Close a servo motor's frame and carry its rear bearing and encoder; depths run rearward from the frame's end. It closes on the frame's end with liquid sealant, centres in the frame's 36.8 mm bore behind potting ending at −1.7 mm, takes a 21.04 mm bearing sleeve from −1.4 to 6, an 18.6 mm wave washer against 6 and a 2 mm spring pin 3 mm deep at (17.6, −12.9), and clears an 8 mm shaft; two M3 screws with 5.5 mm heads at 135° and 315°, and a 3 mm hex key at 45° and 225°, pass 23 mm out. A 30.7 mm encoder housing has five M2 screws at 13 mm radius (0, 30, 150, 180, 270°) and a 1.4 mm peg at 210°, while a 35.8 mm cover bore seals on a 33 × 1.5 mm O-ring with M2 screws at ±(17.5, 11.2), lying flat over the M3 heads. Bearing load 52 N; IP65; 100,000 a year.

So many faces and holes in one piece suit a die casting in A380, turned from both sides so that bearing, frame and encoder share an axis.

The body is 8 mm thick. A 36.77 mm spigot, 1.4 mm long, enters the frame. The 21 mm bore grips the sleeve by 0.04 mm and ends at a 2 mm wall, which backs the wave washer and has a 9 mm shaft hole.

A ring pocket round the bearing boss leaves about 1.7 mm of wall there and a 5 mm floor, enough thread for the M2 encoder screws.

A rear lip, 4 mm high, serves twice. Its 30.9 mm bore centres the encoder housing, and its outside carries the O-ring in a groove of 33.35 mm root. The gap to the cover is (35.8 − 33.35) / 2 = 1.23 mm, an 18 % squeeze.

Counterbores 3.3 mm deep sink the M3 heads, so the cover lies flat. Two corners are cut back for the hex key.

CAD program (CadQuery, mm):

```python
"""Rear bracket."""

import math
import cadquery as cq

PCD = 46
REAR_L = 8
EDGE_R = 0.8
REAR_SQUARE, REAR_CHAMFER, REAR_RELIEF = 41.8, 2.4, (12.4, 13.5, 5)
CAST_DRAFT = 1
CORE_DRAFT = 2
LEAD_IN = 0.3
SLEEVE_D = 21
SPIGOT_L, SPIGOT_BORE, SPIGOT_PLAY = 1.4, 34.6, 0.03
BODY_SCREW_ANGLES = (135, 315)
BODY_SCREW_HOLE = 3.4
BODY_CBORE = (6, 3.3)
REAR_DOWEL = (17.6, -12.9)
DOWEL_D = 2
DOWEL_DEEP = 3.4
STATOR_D = 36.8
BOSS_R, REAR_WALL, REAR_FLOOR, REAR_HOLE = 12.2, 2, 3, 9
LIP_D, LIP_BORE, LIP_L = 35.5, 30.9, 4  # spigot for the cover, pilot for the encoder
ORING_GROOVE = (33.35, 0.9, 2.1)
ENCODER_SCREW_R, ENCODER_SCREW_ANGLES, SENSOR_SCREW_ANGLES = 13, (30, 150, 270), (0, 180)
ENCODER_TAP = (5.8, 6.4)  # thread and drill, both through the pocket's floor
PEG_ANGLE, PEG_HOLE, PEG_DEEP = 210, 1.6, 1.4
COVER_SCREWS = ((17.5, 11.2), (-17.5, -11.2))


def polar(r, angle):
    return r * math.cos(math.radians(angle)), r * math.sin(math.radians(angle))


def slope(length, angle):
    return length * math.tan(math.radians(angle))


BODY_SCREWS = [polar(PCD / 2, a) for a in BODY_SCREW_ANGLES]
ENCODER_SCREWS = [polar(ENCODER_SCREW_R, a) for a in ENCODER_SCREW_ANGLES]
SENSOR_SCREWS = [polar(ENCODER_SCREW_R, a) for a in SENSOR_SCREW_ANGLES]


def turned(*points):
    """A round body, from the (diameter, z) points of half its section."""
    half = cq.Workplane("XZ").polyline([(d / 2, z) for d, z in points]).close()
    return half.revolve(360, (0, 0), (0, 1))


def drilled(d, depth, angle=140):
    """A blind hole below z = 0 that ends in the drill's point."""
    return turned((0, 0), (d, 0), (d, -depth), (0, -depth - slope(d / 2, 90 - angle / 2)))


def tapped(d, pitch, thread, depth):
    """A blind tapped hole below z = 0."""
    return drilled(d - pitch, depth).union(cq.Workplane().circle(d / 2).extrude(-thread))


def outline(side, corner, relief, bevel):
    """The body's square section, cut back at 45 and 225 degrees for the hex key."""
    wall, floor, radius = relief
    s = side / 2
    half = [(s, bevel - s), (s, floor), (wall, floor), (wall, s), (bevel - s, s)]
    points = half + [(-x, -y) for x, y in half]
    inside = cq.selectors.BoxSelector((-s + 0.01, -s + 0.01, -1), (s - 0.01, s - 0.01, 1))
    return (
        cq.Sketch()
        .polygon(points + points[:1])
        .vertices(inside)
        .fillet(radius)
        .reset()
        .vertices(-inside)
        .fillet(corner)
        .reset()
    )


seat, floor, front, end = SLEEVE_D, REAR_L - REAR_WALL, -SPIGOT_L, REAR_L + LIP_L
spigot, (root, start, width) = STATOR_D - SPIGOT_PLAY, ORING_GROOVE
lean = slope(REAR_FLOOR + SPIGOT_L, CORE_DRAFT)

bracket = (
    cq.Workplane()
    .placeSketch(outline(REAR_SQUARE, EDGE_R, REAR_RELIEF, REAR_CHAMFER))
    .extrude(REAR_L, taper=CAST_DRAFT)
)
bracket = bracket.union(
    turned((0, front), (spigot - 2 * LEAD_IN, front), (spigot, front + LEAD_IN), (spigot, 0), (0, 0))
)
bracket = bracket.union(
    turned(
        (LIP_BORE, REAR_L),
        (LIP_D, REAR_L),
        (LIP_D, REAR_L + start),
        (root, REAR_L + start),
        (root, REAR_L + start + width),
        (LIP_D, REAR_L + start + width),
        (LIP_D, end - LEAD_IN),
        (LIP_D - 2 * LEAD_IN, end),
        (LIP_BORE + 2 * LEAD_IN, end),
        (LIP_BORE, end - LEAD_IN),
    )
)

# Ring pocket round the bearing boss; its floor is 5 thick, and takes the encoder's five screws
pocket = (
    cq.Sketch()
    .polygon(
        [
            (BOSS_R, front),
            (SPIGOT_BORE / 2, front),
            (SPIGOT_BORE / 2 - lean, REAR_FLOOR),
            (BOSS_R + lean, REAR_FLOOR),
            (BOSS_R, front),
        ]
    )
    .vertices(">Y")
    .fillet(EDGE_R)
    .reset()
)
bracket = bracket.cut(cq.Workplane("XZ").placeSketch(pocket).revolve(360, (0, 0), (0, 1)))

bracket = bracket.cut(
    turned(
        (0, front),
        (seat + 2 * LEAD_IN, front),
        (seat, front + LEAD_IN),
        (seat, floor),
        (REAR_HOLE, floor),
        (REAR_HOLE, REAR_L),
        (0, REAR_L),
    )
)

bracket = (
    bracket.copyWorkplane(cq.Workplane("XY", origin=(0, 0, REAR_L)))
    .pushPoints(BODY_SCREWS)
    .cboreHole(BODY_SCREW_HOLE, *BODY_CBORE)
    .pushPoints(COVER_SCREWS)
    .hole(2)  # M2 through
)
for x, y in ENCODER_SCREWS + SENSOR_SCREWS:
    bracket = bracket.cut(tapped(2, 0.4, *ENCODER_TAP).translate((x, y, REAR_L)))
bracket = bracket.cut(
    drilled(PEG_HOLE, PEG_DEEP).translate((*polar(ENCODER_SCREW_R, PEG_ANGLE), REAR_L))
)
bracket = bracket.cut(
    drilled(DOWEL_D, DOWEL_DEEP).rotate((0, 0, 0), (1, 0, 0), 180).translate((*REAR_DOWEL, 0))
)

result = bracket
```
